A thermoelectric element, 15 x 15 mm, warms or cools an array cartridge. Design the part that carries heat between its back and the air: up to 25 W.

Take x rearward from the cartridge's back, and y left and z up from the middle of its array. The element's back is at x 12, centred on y 0, z 0. A metal bridge stands between x 40 and 54; its opening spans y −17.1 to 24.1 and z ±11. Two spring-loaded M3 screws come from the front at y −11.5, z 4.5 and y 11.5, z −4.5, and pull with 87 N each. Behind, a 40 mm fan with holes 32 apart blows on it, centred on y 3.5. A thermal cut-out, 15 x 7 x 3.4, needs a flat in front of the bridge. We use 1,200 a year.

Heat has to pass a bridge before it meets moving air, so the section has a neck, a base and fins. All three are constant along y. One extruded 6063 profile, sawn to 40 mm, gives them without milling.

The neck is 15 mm high, like the element, and runs from x 12 to 57.5. At 25 W it costs 25 x 0.0455 / (200 x 0.0006) = 9.5 K, and a little more near the element, where the heat has yet to spread. In the bridge's opening it leaves 3.5 mm above and below, and its flat top takes the cut-out.

Behind the bridge a 4 mm base carries nine fins, 30 mm long. Seven are 1.2 thick with 2.3 mm gaps. The outer two are 5.2 thick, because the fan's M3 screws are tapped into their tips at the 32 mm pitch. The clamping screws enter the neck's front beside the element, 6 mm deep. The sink's temperature at full load is to be tested.

The model, in CadQuery:

```python
"""Heat sink."""

import math
import cadquery as cq

ELEMENT_X, ELEMENT_HALF = (8.5, 12), 7.5
SINK_Y = (-16.5, 23.5)
SINK_X = (57.5, 61.5, 91.5)
SINK_SCREWS = [(-11.5, 4.5), (11.5, -4.5)]
SINK_FAN_AT, SINK_FAN_PITCH = (sum(SINK_Y) / 2, 0), 32
SINK_FAN_SCREWS = [(SINK_FAN_AT[0] + s * SINK_FAN_PITCH / 2, s * SINK_FAN_PITCH / 2) for s in (-1, 1)]
THREAD = {2.5: 0.45, 3: 0.5, 4: 0.7, 5: 0.8, 6: 1.0}  # pitches


def tapped(face, depth, centres, d):
    """Blind threads from a face; the tap drill goes three pitches further."""
    start = cq.Workplane("YZ", origin=(face, 0, 0))
    thread = start.pushPoints(centres).circle(d / 2).extrude(depth)
    drill_depth = depth + math.copysign(3 * THREAD[d], depth)
    drill = start.pushPoints(centres).circle((d - THREAD[d]) / 2).extrude(drill_depth)
    return thread.union(drill)


def heat_sink_section():
    """A neck that reaches through the bridge, a base, and nine fins; the two thick ones take the fan's screws."""
    nose, (base, root, tip) = ELEMENT_X[1], SINK_X
    fins = [(3.5 * k, 0.6) for k in range(4)] + [(SINK_FAN_PITCH / 2, 2.6)]
    upper = [p for z, half in fins for p in ((root, z - half), (tip, z - half), (tip, z + half), (root, z + half))][2:-1]
    upper += [(base, sum(fins[-1])), (base, ELEMENT_HALF), (nose, ELEMENT_HALF)]
    return [*upper, *[(x, -z) for x, z in upper[::-1]]]


def at_neck(edge):
    """Whether an edge lies in the corner between the neck and the base."""
    c = edge.Center()
    return abs(c.x - SINK_X[0]) < 0.01 and abs(abs(c.z) - ELEMENT_HALF) < 0.01


sink = (
    cq.Workplane("XZ", origin=(0, SINK_Y[0], 0))
    .polyline(heat_sink_section())
    .close()
    .extrude(SINK_Y[0] - SINK_Y[1])
)
sink = sink.edges("|Y").filter(lambda e: not at_neck(e)).fillet(0.5)
sink = sink.edges("|Y").filter(at_neck).fillet(1)

sink = sink.cut(tapped(ELEMENT_X[1], 6, SINK_SCREWS, 3))
sink = sink.cut(tapped(SINK_X[2], -7, SINK_FAN_SCREWS, 3))

result = sink
```
